Pressure housing of a small three-jaw air gripper; 1,500 a year. Heights (z) run forward from its rear face, angles from jaw 1.
- Piston 31.9, rod 15.9 toward the front; seals for 32 and 16 bores. Front stop at z 30. 0.6 MPa either side.
- Piston rim ends its travel at z 11.2 and 27.5; two M5 air ports must stay open.
- Rear cap: 32.9 diameter, z 4 to 8.7, with a 33.9 rear flange; a 34 x 1.5 circlip behind it takes 484 N.
- Guide head: seats at z 36, has a 28 recess 1.7 deep, and takes M4 x 35 screws from the rear at radius 22.5, 0/120/240°. A 3 mm dowel clocks it at radius 22, 270°.
- Adapter: M5 at radius 22, 60/180/300°, or M4 from the front there; 4 mm pin at 270°.
- Two 4 mm round switches beside the piston, leads rearward.

The switches need long undercut grooves, and 1,500 a year carries an extrusion die. So the body is sawn from a 54 mm 6063-T6 profile with two 4.4 mm grooves necked to 3.4, then bored, drilled, ported and hard anodised.

The bore steps from 34 at the circlip to 33 at the cap and rear port, then to 32. The piston's and cap's outer seals go in untouched by groove or port.

A 7.5 mm wall in front of the chamber stops the piston, holds the rod seal and leaves a 3.4 mm land to guide the rod. Its front 1.5 mm is the pilot that centres the head.

The mounting holes are drilled 4.2 throughout: the tapping size for M5 and clearance for M4. The ports are spot-faced, with 2 mm passages into the chambers. The head screws' 7.4 counterbores sit midway between circlip groove and outside, which leaves a thin 0.8 mm outer wall.

CAD program (CadQuery, mm):

```python
"""Body."""

import cadquery as cq
from math import cos, hypot, radians, sin, tan

JAW_ANGLES = (0, 120, 240)
BETWEEN_JAWS = (60, 180, 300)
BOLT_R = 22  # mounting holes, dowel and switch grooves share this circle
EDGE = 0.3  # broken edges and lead-ins
SEAL_LEAD_ANGLE = 20
HARD_COAT = 0.0125
PILOT_PLAY = 0.05 + 4 * HARD_COAT
DRILL_POINT = 118
BODY_D, BODY_L = 54, 36
BORE_D, BORE_END = 32, 30
ROD_BORE_D = 16
CLIP_BORE_D, CLIP_GROOVE_D, CLIP_GROOVE_W, CLIP_Z = 34, 35.7, 1.6, 2.5  # DIN 472 34 x 1.5
CAP_BORE_D, CAP_BORE_END = 33, 11  # it runs on past the opening port
CAP_SEAT_Z, CAP_SEAT_ANGLE = 4.7, 30  # the seat's cone also leads the cap seal in
CAP_SEAT_L = (CLIP_BORE_D - CAP_BORE_D) / 2 / tan(radians(CAP_SEAT_ANGLE))
BORE_START = CAP_BORE_END + (CAP_BORE_D - BORE_D) / 2 / tan(radians(SEAL_LEAD_ANGLE))
PILOT_D, PILOT_H = 28, 1.5  # centres the head
SWITCH_ANGLES = (-20, 20)
SWITCH_D, SWITCH_TAPER = 4.4, 13  # round groove for 4 mm auto switches; its walls close in toward the lips
SWITCH_LIP_R, SWITCH_MOUTH, SWITCH_CORNER = 24.9, 5, 0.4
MOUNT_D = 4.2
MOUNT_THREAD, MOUNT_THREAD_DEPTH = 5, 12  # rear mounting: M5 on PCD 44, with 10 of full thread above the tap's lead
LOCATOR_ANGLE, LOCATOR_D, LOCATOR_DEPTH, LOCATOR_DRILL = 270, 4, 4, 3.8  # for the adapter's 4 mm pin
OPEN_PORT, CLOSE_PORT = (140, 9.5), (100, 28.5)  # angle and height
PORT_THREAD, PORT_THREAD_DEPTH, PORT_DRILL, PORT_DRILL_DEPTH = 5, 6.5, 4.2, 7.8  # M5 x 0.8 air ports for fittings with a 4 mm stud, with 4.5 of full thread above the tap's lead
PORT_FACE_D, PORT_FACE_R, PORT_PASSAGE_D = 10, 26.3, 2  # spot face for the fitting's gasket
SCREW_R, SCREW_HOLE_D, SCREW_CBORE_D, SCREW_SEAT_Z = 22.5, 4.5, 7.4, 7  # midway between the circlip's groove and the outside
DOWEL_L = 8
DOWEL_PROUD = 3
DOWEL_PRESS_D, DOWEL_DRILL = 2.98, 2.8
DOWEL_PRESS_DEPTH = DOWEL_L - DOWEL_PROUD + 1
REAM_RUNOUT = 0.6  # drilled past a blind reamed hole
ROD_GROOVE = (20, 2.5, 32.5)


def polar(r, angle):
    return r * cos(radians(angle)), r * sin(radians(angle))


def around(r, angles, z=0, up=True):
    """Places on a circle, on a face that looks up or down."""
    return [cq.Location((*polar(r, a), z), (0 if up else 180, 0, 0)) for a in angles]


def point_length(d):
    return d / 2 / tan(radians(DRILL_POINT / 2))


def turned_piece(points, grooves=()):
    """A turned piece from its corners (r, z), less its inside grooves: (floor diameter, width, middle)."""
    piece = cq.Workplane("XZ").polyline(points).close().revolve(360, (0, 0, 0), (0, 1, 0))
    for floor_d, width, z in grooves:
        piece = piece.cut(cq.Workplane("XY", origin=(0, 0, z - width / 2)).circle(floor_d / 2).extrude(width))
    return piece


def drilled(steps, mouth=EDGE, through=False):
    """The room of a hole along -z: steps of (diameter, depth), a chamfered mouth, and the drill's point if it is blind."""
    corners, top = [(0, 0), (steps[0][0] / 2 + mouth, 0)], mouth
    for d, depth in steps:
        corners += [(d / 2, -top), (d / 2, -depth)]
        top = depth
    corners.append((0, -top - (0 if through else point_length(steps[-1][0]))))
    return turned_piece(list(dict.fromkeys(corners))).val()


def body_profile(length):
    """The extruded profile with its two switch grooves."""
    x, y = polar(SWITCH_D / 2, 90 - SWITCH_TAPER)
    lip = y - (SWITCH_LIP_R - BOLT_R - x) * tan(radians(SWITCH_TAPER))
    flare = BODY_D / 2 - SWITCH_LIP_R + 1  # runs out past the outside
    side = [(BOLT_R + x, y), (SWITCH_LIP_R, lip), (SWITCH_LIP_R, SWITCH_MOUTH / 2), (SWITCH_LIP_R + flare, SWITCH_MOUTH / 2 + flare)]
    groove = (
        cq.Workplane("XY")
        .polyline([(u, -v) for u, v in side] + side[::-1])
        .threePointArc((BOLT_R - SWITCH_D / 2, 0), (BOLT_R + x, -y))
        .close()
        .extrude(length)
    )
    profile = cq.Workplane("XY").circle(BODY_D / 2).extrude(length)
    for a in SWITCH_ANGLES:
        profile = profile.cut(groove.rotate((0, 0, 0), (0, 0, 1), a))

    def is_corner(edge):
        c = edge.Center()
        return c.x > 0 and abs(c.y) > 1 and hypot(c.x, c.y) > SWITCH_LIP_R

    return profile.edges("|Z").filter(is_corner).fillet(SWITCH_CORNER)


def body_bore():
    """The body's inside, from the rear face to the pilot."""
    top = BODY_L + PILOT_H
    return [(CLIP_BORE_D / 2 + EDGE, 0), (CLIP_BORE_D / 2, EDGE), (CLIP_BORE_D / 2, CAP_SEAT_Z), (CAP_BORE_D / 2, CAP_SEAT_Z + CAP_SEAT_L), (CAP_BORE_D / 2, CAP_BORE_END), (BORE_D / 2, BORE_START),
            (BORE_D / 2, BORE_END), (ROD_BORE_D / 2 + EDGE, BORE_END), (ROD_BORE_D / 2, BORE_END + EDGE), (ROD_BORE_D / 2, top - EDGE), (ROD_BORE_D / 2 + EDGE, top)]


def body_front():
    """The body's pilot and front face, from the axis outward."""
    pilot, top = (PILOT_D - PILOT_PLAY) / 2, BODY_L + PILOT_H
    return [(pilot - EDGE, top), (pilot, top - EDGE), (pilot, BODY_L), (BODY_D / 2 - EDGE, BODY_L), (BODY_D / 2 + EDGE, BODY_L - 2 * EDGE)]


turned = body_bore() + body_front() + [(BODY_D / 2 + EDGE, 2 * EDGE), (BODY_D / 2 - EDGE, 0)]
grooves = [(CLIP_GROOVE_D, CLIP_GROOVE_W, CLIP_Z + CLIP_GROOVE_W / 2), ROD_GROOVE]
body = body_profile(BODY_L + PILOT_H).intersect(turned_piece(turned, grooves))

mount = drilled([(MOUNT_THREAD, MOUNT_THREAD_DEPTH), (MOUNT_D, BODY_L)], through=True)
screw = drilled([(SCREW_CBORE_D, SCREW_SEAT_Z), (SCREW_HOLE_D, BODY_L)], mouth=0, through=True)
locator = drilled([(LOCATOR_D, LOCATOR_DEPTH), (LOCATOR_DRILL, LOCATOR_DEPTH + REAM_RUNOUT)])
dowel = drilled([(DOWEL_PRESS_D, DOWEL_PRESS_DEPTH), (DOWEL_DRILL, DOWEL_PRESS_DEPTH + REAM_RUNOUT)])
for room, places in (
    (mount, around(BOLT_R, BETWEEN_JAWS, up=False)),
    (screw, around(SCREW_R, JAW_ANGLES, up=False)),
    (locator, around(BOLT_R, [LOCATOR_ANGLE], up=False)),
    (dowel, around(BOLT_R, [LOCATOR_ANGLE], BODY_L)),
):
    for place in places:
        body = body.cut(cq.Workplane(obj=room.moved(place)))

port_thread = drilled([(PORT_THREAD, PORT_THREAD_DEPTH), (PORT_DRILL, PORT_DRILL_DEPTH)])
for angle, z in (OPEN_PORT, CLOSE_PORT):
    port = cq.Plane(origin=(*polar(PORT_FACE_R, angle), z), xDir=(0, 0, 1), normal=(*polar(1, angle), 0))
    body = (
        body.cut(cq.Workplane(port).circle(PORT_FACE_D / 2).extrude(BODY_D / 2 - PORT_FACE_R + 1))
        .cut(cq.Workplane(obj=port_thread.moved(cq.Location(port))))
        .cut(cq.Workplane(port).circle(PORT_PASSAGE_D / 2).extrude(-(PORT_FACE_R - BORE_D / 2 + 1)))
    )

result = body
```
